This is half the housing floor of a heated vacuum gauge. Two identical halves close round its 12.7 mm inlet tube, since a welded capsule above and a captive nut below bar a one-piece floor. We need 3,000 halves a year.

Heights are from the underside of the oven floor, which runs at 80 °C. It has two M3 taps per half, 15.9 mm from the joint plane and 21.8 mm either side of the half's centre line. Its 31 mm hub hangs 4 mm down. The oven is 65 mm across, with foam round it from 4 mm up. Foam fills the 5 mm under it, with 9 mm slots at the taps.

The housing sleeve ends 5 mm down. It is 80 mm outside, bored 77.3 mm for 9 mm. M3 screws pass through its wall 4.5 mm above its end, 45° either side of the centre line.

The nut, bored 15.5 mm, must stop against this floor and needs the space from 20 mm down. People push the housing with 200 N, up to 89 mm up.

The half sits on metal at 80 °C and 3,000 are needed a year, so it is injection moulded in PPS-GF40.

Two pillars, 7.5 mm across and 5 mm high, carry the 3 mm plate, so only their ends touch the hot floor. The push gives 200 N × 89 mm = 17.8 N m. Over the 31.7 mm between the two halves' screws that is 560 N, or 280 N a screw. On the pressed side it adds 280 / 34 mm² = 8.2 MPa to a pillar.

A skirt 77.1 mm across and 8.5 mm high enters the sleeve, whose end rests on the ledge outside it. The skirt's 2.2 mm wall is too thin for inserts 4 mm long, so two lugs make it 4.4 mm deep there. Side cores form their holes.

The 13.2 mm hole clears the tube by 0.25 mm and stops the nut. The joint face is set back 0.1 mm, so the halves cannot push each other outward and jam in the sleeve. Walls have 0.6° of draft.

The model, in CadQuery:

```python
"""Base half. The base is split because the captive nut can't pass through it.
Here z = 0 is the underside of the plate, 8 mm below that of the oven floor."""

from math import cos, radians, sin, tan
import cadquery as cq

DRAFT, ROOT = 0.6, 0.6  # mouldings: draft angle, radius at the foot of walls
M3_CLEAR = 3.4
INSERT_D = 4
BASE_T = 3
BASE_D = 79.6
BASE_ROUND = 2
BASE_SEAM = 0.2
SCREW_INSET, SCREW_ANGLES = 4.5, (-45, 45, 135, 225)
SEAT_D, SEAT_L = 77.3, 9  # bored in both ends of the sleeve
SKIRT_D, SKIRT_H, SKIRT_WALL, LUG_W, LUG_DEPTH = SEAT_D - 0.2, SEAT_L - 0.5, 2.2, 8, 4.4
STEM_HOLE, PILLAR_D = 13.2, 7.5
FOAM_T = 5
BOLT_R, BOLT_ANGLE = 27, 54
BASE_SCREWS = [(i * BOLT_R * cos(radians(BOLT_ANGLE)), j * BOLT_R * sin(radians(BOLT_ANGLE))) for i in (1, -1) for j in (1, -1)]


def skirt(outer, z, height):
    """Drafted wall of a moulding, standing on z (hanging from it, if height is negative)."""
    lean, inner = abs(height) * tan(radians(DRAFT)), outer / 2 - SKIRT_WALL
    return (
        cq.Workplane("XZ")
        .polyline([(inner, z), (outer / 2, z), (outer / 2 - lean, z + height), (inner + lean, z + height)])
        .close()
        .revolve(360, (0, 0, 0), (0, 1, 0))
    )


def lug(z, angle):
    """Thickening in a skirt that takes an insert."""
    length = LUG_DEPTH - SKIRT_WALL / 2
    return (
        cq.Workplane("XY", origin=(0, 0, z))
        .center(SKIRT_D / 2 - LUG_DEPTH + length / 2, 0)
        .rect(length, LUG_W)
        .extrude(SKIRT_H, taper=DRAFT)
        .rotate((0, 0, 0), (0, 0, 1), angle)
    )


half = (
    cq.Workplane("XY")
    .circle(BASE_D / 2)
    .extrude(BASE_T)
    .faces("<Z")
    .edges()
    .fillet(BASE_ROUND)
    .cut(cq.Workplane("XY").circle(STEM_HOLE / 2).extrude(BASE_T))
    .union(skirt(SKIRT_D, BASE_T, SKIRT_H))
)
for angle in SCREW_ANGLES[:2]:
    half = half.union(lug(BASE_T, angle))

pillars = (
    cq.Workplane("XY", origin=(0, 0, BASE_T))
    .pushPoints(BASE_SCREWS[:2])
    .circle(PILLAR_D / 2)
    .extrude(FOAM_T, taper=DRAFT)
)
half = half.union(pillars)

# foot of the skirt, lugs and pillars, on the floor inside the skirt
half = (
    half.faces("+Z")
    .faces("<Z")
    .sort(lambda f: f.Area())[-1]
    .edges()
    .filter(lambda e: not (e.geomType() == "CIRCLE" and abs(e.radius() - STEM_HOLE / 2) < 1e-3))
    .fillet(ROOT)
)

# upright seam through the base, drafted above it
top = 2 * SKIRT_H
side = (
    cq.Workplane("XZ")
    .polyline([
        (BASE_SEAM / 2, -1),
        (BASE_SEAM / 2, BASE_T),
        (BASE_SEAM / 2 + top * tan(radians(DRAFT)), BASE_T + top),
        (BASE_D, BASE_T + top),
        (BASE_D, -1),
    ])
    .close()
    .extrude(BASE_D, both=True)
)
half = half.intersect(side)

half = half.cut(
    cq.Workplane("XY")
    .pushPoints(BASE_SCREWS[:2])
    .circle(M3_CLEAR / 2)
    .extrude(BASE_T + SKIRT_H)
)
for angle in SCREW_ANGLES[:2]:
    half = half.cut(
        cq.Workplane("YZ", origin=(SKIRT_D / 2, 0, BASE_T + SCREW_INSET))
        .circle(INSERT_D / 2)
        .extrude(-(LUG_DEPTH + 1))
        .rotate((0, 0, 0), (0, 0, 1), angle)
    )

result = half
```
